Narrow goods on a tilted sack truck need something to lean on between the uprights, and two of these pieces provide it, 52 mm each side of the middle. Each runs from the rear of the toe plate's upright flange (rear face 19 mm behind the uprights' axes, top edge 57 mm above the floor) to the rear of an 18 mm cross tube whose axis lies 4 mm behind the uprights' axes and 854 mm up. It is welded to both. Each takes 530 N rearward, spread along it or, at worst, at one point 522 mm up where the folded nose touches it; it stands outdoors, and 40,000 are made a year.

The point load governs. Over the 797 mm between supports, 530 N at 465 mm from the lower one gives 102,700 Nmm. An 18 x 1.5 mm S355 tube then sees 346 MPa, just under its 355 MPa yield. With a 1.2 mm wall it would be 411 MPa. The choice holds the stated load but leaves no reserve for an overload; with the load spread, the stress is 178 MPa.

The bar is sawn to 833 mm. Its foot stays round and laps 32 mm behind the flange.

The top is pressed flat for 34 mm, two walls thick, and laps 4 mm above the cross tube's axis. The flat lets the bar stand 7.5 mm further forward than a round end would. It is also thin: the point load puts 309 N on it at a 30 mm lever, or 226 MPa.

CAD program (FreeCAD, mm):

```python
"""Back bar, drawn upright along z from the middle of its foot, which stands 25 mm above the floor; y runs fore and aft. Fitted, it leans 1 degree forward."""

from math import pi

import FreeCAD as App
import Part
from FreeCAD import Vector

BAR_WALL = 1.5  # a narrow load lies on the two back bars alone
TUBE_D = 18
RUN_OUT = 1.2 * TUBE_D
HOOP_Z = 854
BACK_BAR_Z = 25
BACK_BAR_FLAT = 34
BACK_BAR_LAP = 4
BACK_BAR_L = HOOP_Z + BACK_BAR_LAP - BACK_BAR_Z


def tube(d, wall, length):
    return Part.makeCylinder(d / 2, length).cut(Part.makeCylinder(d / 2 - wall, length))


def oval(width, thick, z):
    """A section of a tube that is being pressed flat: two sides and two round edges."""
    x, r = max(width - thick, 0.5) / 2, thick / 2
    if width <= thick:
        # round again: one closed edge, with its seam beside the middle of a flat side
        y = (r * r - x * x) ** 0.5
        circle = Part.Circle(Vector(0, 0, z), Vector(0, 0, -1), r)
        circle.XAxis = Vector(-x, -y, 0)
        return Part.Wire([circle.toShape()])
    a, b = Vector(-x, r, z), Vector(x, r, z)
    c, d = Vector(x, -r, z), Vector(-x, -r, z)
    return Part.Wire([
        Part.LineSegment(a, b).toShape(),
        Part.Arc(b, Vector(width / 2, 0, z), c).toShape(),
        Part.LineSegment(c, d).toShape(),
        Part.Arc(d, Vector(-width / 2, 0, z), a).toShape(),
    ])


def pressed_end(length, wall):
    """A tube's end pressed flat across y, from its tip at z = 0 to where it is round again."""
    bore, width, thick = TUBE_D - 2 * wall, pi * (TUBE_D - wall) / 2 + wall, 2 * wall
    outside = Part.makeLoft([oval(width, thick, length), oval(TUBE_D, TUBE_D, length + RUN_OUT)], True)
    inside = Part.makeLoft([oval(width - thick, 0.1, length), oval(bore, bore, length + RUN_OUT)], True)
    flat = Part.Face(oval(width, thick, 0)).extrude(Vector(0, 0, length))
    return flat.fuse(outside).cut(inside)


length = BACK_BAR_L
top = BACK_BAR_FLAT
wall = BAR_WALL

result = tube(TUBE_D, wall, length - top - RUN_OUT).fuse(
    pressed_end(top, wall).rotated(Vector(0, 0, 0), Vector(1, 0, 0), 180).translated(Vector(0, 0, length))
)
Part.show(result)
```
